Bottom rollers carry a 350 kg dredging crawler on its rubber tracks. Design one roller. The datum is the track's centre plane and the roller's axis.

Requirements:
- The track's inner face runs 43 mm below the axis. The track is 150 mm wide.
- Two rows of guide horns stand 20 mm up from that face, between 12 and 24 mm either side of centre. They must pass freely and keep the track in line.
- The fixed axle has a 25 mm collar ending at ±32 mm, with a 6204 bearing (20 × 47 × 14) against each end and a 25 × 47 × 7 seal outside that.
- The frame plates' inner faces are at ±58 mm.
- Worst load: the whole robot with 30 kg of silt on one roller, 3.7 kN.
- Grease from the axle fills the inside; outside is silty water at 10 m.
- 240 a year.

The axle's height fixes the diameter at 86 mm. The horns decide the rest. A groove 52 mm wide gives their outer faces 2 mm each side, and a 44 mm waist makes it 21 mm deep, so their tips clear by 1 mm.

The two treads stand almost over the bearings, so the waist sees little bending. Even with the load at the groove's edges, 1.85 kN on a 13 mm lever gives 24 N·m. On a 44 / 32 mm tube that is 4 MPa.

I turn it in C45, which resists the grit between track and tread better than mild steel. The length of 110 mm leaves 3 mm to each frame plate's inner face, so nothing rubs. Each end is bored 23 mm deep for bearing and seal, 0.012 mm under 47. The 32 mm bore between them forms the bearings' shoulders and holds grease. The treads' outer edges have 2 mm chamfers to spare the rubber.

The model, in FreeCAD:

```python
"""Roller."""

import FreeCAD as App
import Part
from FreeCAD import Vector

HORN_OUT = 24
ROLLER_D, ROLLER_L, ROLLER_WAIST = 86, 110, 44


def beside(a, b, along):
    """The point so far along the line from a to b."""
    start = Vector(a[0], 0, a[1])
    return start + (Vector(b[0], 0, b[1]) - start).normalize() * along


def chamfered(section):
    """The corners (r, z) of a turned section, in which (r, z, c) has a chamfer of c."""
    corners = []
    for before, p, after in zip(section[-1:] + section, section, section[1:] + section[:1]):
        corners += [beside(p, before, p[2]), beside(p, after, p[2])] if len(p) > 2 else [Vector(p[0], 0, p[1])]
    return corners


def half(section):
    """The half section of a turned piece, to revolve about z."""
    corners = chamfered(section)
    return Part.Face(Part.makePolygon(corners + corners[:1]))


BEARINGS = {6204: (20, 47, 14, 28.6)}  # bore, outside, width, inner ring
TIGHT = 0.012
WHEEL_SEAT = 23


def wheel_bore(length):
    seat, end = (BEARINGS[6204][1] - TIGHT) / 2, length / 2
    return [(seat, end, 0.8), (seat, end - WHEEL_SEAT), (16, end - WHEEL_SEAT), (16, WHEEL_SEAT - end), (seat, WHEEL_SEAT - end), (seat, -end, 0.8)]


ROLLER_GROOVE = HORN_OUT + 2
ROLLER = [(ROLLER_D / 2, -ROLLER_L / 2, 2), (ROLLER_D / 2, -ROLLER_GROOVE), (ROLLER_WAIST / 2, -ROLLER_GROOVE), (ROLLER_WAIST / 2, ROLLER_GROOVE),
          (ROLLER_D / 2, ROLLER_GROOVE), (ROLLER_D / 2, ROLLER_L / 2, 2), *wheel_bore(ROLLER_L)]

result = half(ROLLER).revolve(Vector(0, 0, 0), Vector(0, 0, 1), 360)
Part.show(result)
```
